A foot pedal steers a boat's trolling motor. The angler rocks this plate with toe or heel, and sensors under the pedal's roof read its tilt.

Datum: pivot axis at y = 0, y toward the toe; z = 0 on the roof.
- Pivot pins, 4.04 mm, at z = 11.5, from x = ±35 to ±45. Their lugs reach x = ±41.1 and z = 17.3.
- A fulcrum rib along the pivot, x = ±31.5, top at z = 17.8, must take the foot's weight before the pins do.
- Springs at y = ±55: 19 mm outside, 14.6 inside, 18 mm long as fitted, 14 N/mm.
- A magnet, 8 x 3 mm, above the sensor at each spring's centre.
- Tilt 3 to 4.5° each way, stopped by the roof.
- A 3 mm rubber pad, about 23 x 47 mm, is glued on top near the left toe.
- Heel buttons begin at y = -123 near the middle and slant forward to y = -108 at x = ±63; beside the pivot, other controls begin at x = ±56.
- A 100 kg angler may stand on it, in wet boots and full sun.
- 30,000 a year.

The plate is moulded in PA6-GF30, a stiff shell 3 mm thick, about 202 mm long and 123 mm wide at the toe.

Its inner face lies at z = 18, 0.2 mm above the fulcrum. The pivot holes are 4.6 mm, which gives the pins 0.28 mm of play. A heavy foot therefore lands on the fulcrum first.

The rim stands 7 mm above the roof. Its heel end, 112 mm from the pivot, touches at 3.6°; at the toe the magnet's post lands first, at about 4.2°. The springs then push back with about 68 N at the toe and 48 N at the heel.

A 12.2 mm post stands inside each spring, with the magnet in its end, 4.5 mm above the roof. That is as near as the tilt allows. Ribs 13 mm either side of each post carry the spring's push to the rim.

Curved ridges 2 mm high grip the boot and are left out where the rubber pad lies. The pivot holes are drilled after moulding, which saves slides in the tool.

The part in CadQuery (millimetres):

```python
"""Treadle. Here the pivot axis lies at y = 22, z = 38.5, and the pedal's roof at z = 27."""

import math
import cadquery as cq

PIN_DRAFT = 0.6
TREADLE = [(0, -96, 40), (35, -72, 45), (44, -17, 300), (45, 38, 5), (63, 45, 8), (50, 98, 20), (0, 118, 90), (-50, 98, 20), (-63, 45, 8), (-45, 38, 5),
           (-44, -17, 300), (-35, -72, 45)]
TREADLE_PIVOT, TREADLE_RIM, TREADLE_TOP, TREADLE_POSTS = (22, 38.5), 34, 48, [(0, -33), (0, 77)]
MAGNET_Z = 31.5
TREADS = [(101, 38), (81, 50), (60, 42), (41, 36), (11, 35), (-4, 34), (-18, 32), (-33, 30), (-47, 26), (-62, 22), (-76, 14)]  # crest, half width
TOE_PAD = [(-55, 48, 4), (-43, 45, 4), (-32, 88, 4), (-45, 92, 4)]


def outline(corners, z, inset=0):
    """A closed wire at z from corners (x, y, radius), counter-clockwise, its rim moved in by inset."""
    points, arcs = [cq.Vector(x, y, 0) for x, y, _ in corners], []
    for k, p in enumerate(points):
        before, after = p - points[k - 1], points[(k + 1) % len(points)] - p
        u, v = before.normalized(), after.normalized()
        turn = math.atan2(u.cross(v).z, u.dot(v))
        reach = abs(math.tan(turn / 2))
        r = max(min(corners[k][2], 0.49 * min(before.Length, after.Length) / reach) - inset * math.copysign(1, turn), 1)
        p = p + cq.Vector(0, 0, 1).cross(u + v) * (inset / (1 + u.dot(v)))
        arcs.append((p - u * (r * reach), p + v * (r * reach)))
    wire = cq.Workplane("XY", origin=(0, 0, z)).moveTo(arcs[-1][1].x, arcs[-1][1].y)
    for start, end in arcs:
        wire = wire.lineTo(start.x, start.y).tangentArcPoint((end.x, end.y), relative=False)
    return wire.close()


def pad(corners, z0, z1, inset=0, draft=1, edge=1):
    """The outline drawn from z0 up to z1, narrowing by the draft, with its far edge rounded."""
    return outline(corners, z0, inset).extrude(z1 - z0, taper=draft).faces(">Z").edges().fillet(edge)


def post(d, z0, z1, at, draft):
    """A round post, d across at z0, narrowing toward z1."""
    h = abs(z1 - z0)
    return cq.Workplane(obj=cq.Solid.makeCone(d / 2, d / 2 - h * math.tan(math.radians(draft)), h,
                                              cq.Vector(at[0], at[1], z0), cq.Vector(0, 0, z1 - z0)))


def rib(y, z0, z1, thick=2.2, draft=0.5):
    """A rib along x, from its root at z0 to z1."""
    root = thick / 2
    tip = root - abs(z1 - z0) * math.tan(math.radians(draft))
    return (cq.Workplane("YZ")
            .polyline([(y - root, z0), (y - tip, z1), (y + tip, z1), (y + root, z0)]).close()
            .extrude(70, both=True))


def tread(y, half, z0, z1, width=5.5, taper=30):
    """An arched tread with round ends, its crest at y, narrowing from z0 to z1."""
    drop = half ** 2 / 150
    radius = (half ** 2 + drop ** 2) / (2 * drop)
    centre, angle = y - radius, math.degrees(math.asin(half / radius))
    root = width / 2
    tip = root - (z1 - z0) * math.tan(math.radians(taper))
    axis = (0, centre, 0), (0, centre, 1)
    bar = (cq.Workplane("YZ")
           .polyline([(y - root, z0), (y + root, z0), (y + tip, z1), (y - tip, z1)]).close()
           .revolve(2 * angle, (centre, 0), (centre, 1))
           .rotate(*axis, -angle))
    end = (cq.Workplane("YZ")
           .polyline([(y, z0), (y + root, z0), (y + tip, z1), (y, z1)]).close()
           .revolve(180, (y, 0), (y, 1)))
    return (bar.union(end.rotate(*axis, angle))
            .union(end.rotate((0, y, 0), (0, y, 1), 180).rotate(*axis, -angle)))


as_moulded = False

treadle = pad(TREADLE, TREADLE_RIM, TREADLE_TOP, edge=4)
treadle = treadle.cut(pad(TREADLE, TREADLE_RIM, TREADLE_TOP - 3, 3, edge=1))

for y, half in TREADS:
    treadle = treadle.union(tread(y, half, TREADLE_TOP, TREADLE_TOP + 2))

# the toe pad's clearing widens upward by 2 degrees
treadle = treadle.cut(cq.Workplane(obj=cq.Solid.makeLoft([
    outline(TOE_PAD, TREADLE_TOP, -0.5).val(),
    outline(TOE_PAD, TREADLE_TOP + 3, -0.5 - 3 * math.tan(math.radians(2))).val(),
])))

for at in TREADLE_POSTS:
    treadle = (treadle.union(post(12.2, TREADLE_TOP - 1, MAGNET_Z, at, 0.5))
               .cut(post(8.2, MAGNET_Z, MAGNET_Z + 3, at, PIN_DRAFT))
               .cut(post(7, MAGNET_Z + 3, TREADLE_TOP - 3, at, PIN_DRAFT)))

inside = pad(TREADLE, TREADLE_RIM, TREADLE_TOP - 1, 1.5, edge=2.5)
for _, y in TREADLE_POSTS:
    for aside in (-13, 13):  # they carry each spring's push to the rim
        treadle = treadle.union(rib(y + aside, TREADLE_TOP - 1, TREADLE_RIM + 2).intersect(inside))

treadle = treadle.cut(cq.Workplane("XY", origin=(29, 68, 40)).circle(2).extrude(TREADLE_TOP + 4 - 40))
if not as_moulded:
    treadle = treadle.cut(cq.Workplane("YZ").moveTo(*TREADLE_PIVOT).circle(4.6 / 2).extrude(50, both=True))

result = treadle
```
